- This piece opens and shuts a DN32 line by a quarter turn about a vertical stem. Datum: its centre, on the pipe's axis.
- Two PTFE seats touch it, one on each side along the pipe. Their faces are spherical, 26 mm radius about the datum, and reach from 16 to 19.2 mm off the pipe's axis.
- Around it is a body cavity 53 mm across.
- The stem ends in a flat tang, 10.9 mm thick and 23 mm long, whose tip is 19.8 mm above the datum. With the valve shut the tang lies along the pipe.
- When shut, line pressure must be able to push the piece onto the downstream seat.
- When open, 32 mm must be clear and the cavity must not trap pressure.
- Loads: 40 bar; up to 63 N m from the stem if jammed, with the drive at 6 bar.
- Water, oil, nitrogen, steam to 150 °C; 3,000 a year.

The seats fix a 52 mm sphere. It is turned from 304 and polished, because its surface wears the PTFE.

The 32 mm bore goes straight through, between flats 40 mm apart. The flats' edges are rounded by 1 mm so that they do not shave the seats as they sweep past. The sphere then begins 16.9 mm off the bore's axis, so the seats still touch it when open. When shut, the port's edge lies 49.5° from the pipe and the seat ends at 47.7°, so the whole band seals.

The slot is 11 mm wide, 0.1 mm more than the tang, and runs across the bore. With the valve shut it lies along the pipe, so the ball can slide downstream. Its floor is 19.5 mm above the centre, which clears the tang by 0.3 mm and leaves 3.5 mm of metal over the bore.

A 3 mm hole from slot to bore relieves the cavity when open.

CAD program (CadQuery, mm):

```python
"""Ball."""

import cadquery as cq

PORT = 32
BALL_D, BALL_L, BALL_RIM, SLOT_W, SLOT_Z = 52, 40, 1, 11, 19.5
BALANCE_D = 3

port = cq.Workplane("XZ").circle(PORT / 2).extrude(BALL_D, both=True)
balance = cq.Workplane("XY").circle(BALANCE_D / 2).extrude(BALL_D)
slot = cq.Workplane("XY", origin=(0, 0, SLOT_Z)).box(
    BALL_D, SLOT_W, BALL_D, centered=(True, True, False)
)

ball = (
    cq.Workplane("XZ")
    .sphere(BALL_D / 2)
    .intersect(cq.Workplane("XY").box(2 * BALL_D, BALL_L, 2 * BALL_D))
    .faces("%PLANE")
    .edges()
    .fillet(BALL_RIM)
    .cut(port)
    .cut(balance)
    .cut(slot)
)

result = ball
```
